Each side of a transport robot has a suspension arm that swings on a shoulder screw. This part holds the screw's inner end on the frame. Two per robot, 600 a year.

Distances run outward from the outer face of the frame wall, along the pivot axis.
- Frame wall: 3.04 mm steel with a 25.3 mm hole, part of a welded frame.
- Screw: ISO 7379, 20 mm shoulder 120 mm long, M16 thread 22 mm long. Its head seats on a side wall at 142.2, so the shoulder ends at 22.2.
- Side wall: holds the shoulder's outer end in a reamed 20 mm hole; both ends must line up.
- Suspension arm: its bush flange, 30 mm across, begins at 30.4 and must find a flat face with a little end play.
- Load: 0.6 kN across the axis.

What matters is that the shoulder sits truly in line with the side wall's hole, and welding spoils that. So the boss is turned from S235 bar and welded in solid. It is faced, bored and tapped afterwards, lined up with the side wall.

A 25 mm spigot, 2.5 mm long, centres it in the wall for welding. The body is 31.75 mm across, enough to give the 30 mm bush flange a full face. It ends at 30.2 mm, which leaves 0.15 mm of play there.

The last 8 mm are bored to 20 mm for the shoulder: 600 / (20 × 8) = 4 MPa. Behind that step runs the M16 thread, with room for all 22 mm. The load acts 26 mm from the wall, which makes 16 N·m and about 5 MPa in the bored body. The thin wall is the weaker member, so the weld must run unbroken round the boss.

CAD program (FreeCAD, mm):

```python
"""Pivot boss."""

import FreeCAD as App
import Part
from FreeCAD import Vector

SHEET = 3.04
PLATE = 4.76
CROSS_Y = 262
TAB_SHORT = 0.5
PIVOT_D = 20
PIVOT_L = 120
PIVOT_THREAD = (16, 22)
TUBE_D = 31.75
BOSS_SPIGOT = 25
BOSS_PILOT = 8  # the shoulder's seat in the boss, reamed in line with the side wall's after welding
BOSS_Y = CROSS_Y + PLATE - PIVOT_L + BOSS_PILOT
BATTERY_WALL_Y = 121.5


def turned(points):
    """Revolves a profile of (diameter, z) about z."""
    profile = [Vector(d / 2, 0, z) for d, z in points]
    face = Part.Face(Part.makePolygon(profile + profile[:1]))
    return face.revolve(Vector(0, 0, 0), Vector(0, 0, 1), 360)


BOSS_L = BOSS_Y - BATTERY_WALL_Y - SHEET

bore, foot = PIVOT_THREAD[0], TAB_SHORT - SHEET
part = turned([(bore, foot), (BOSS_SPIGOT - 1, foot), (BOSS_SPIGOT, foot + 0.5), (BOSS_SPIGOT, 0), (TUBE_D, 0), (TUBE_D, BOSS_L),
               (PIVOT_D + 1, BOSS_L), (PIVOT_D, BOSS_L - 0.5), (PIVOT_D, BOSS_L - BOSS_PILOT), (bore, BOSS_L - BOSS_PILOT)])

result = part
Part.show(result)
```
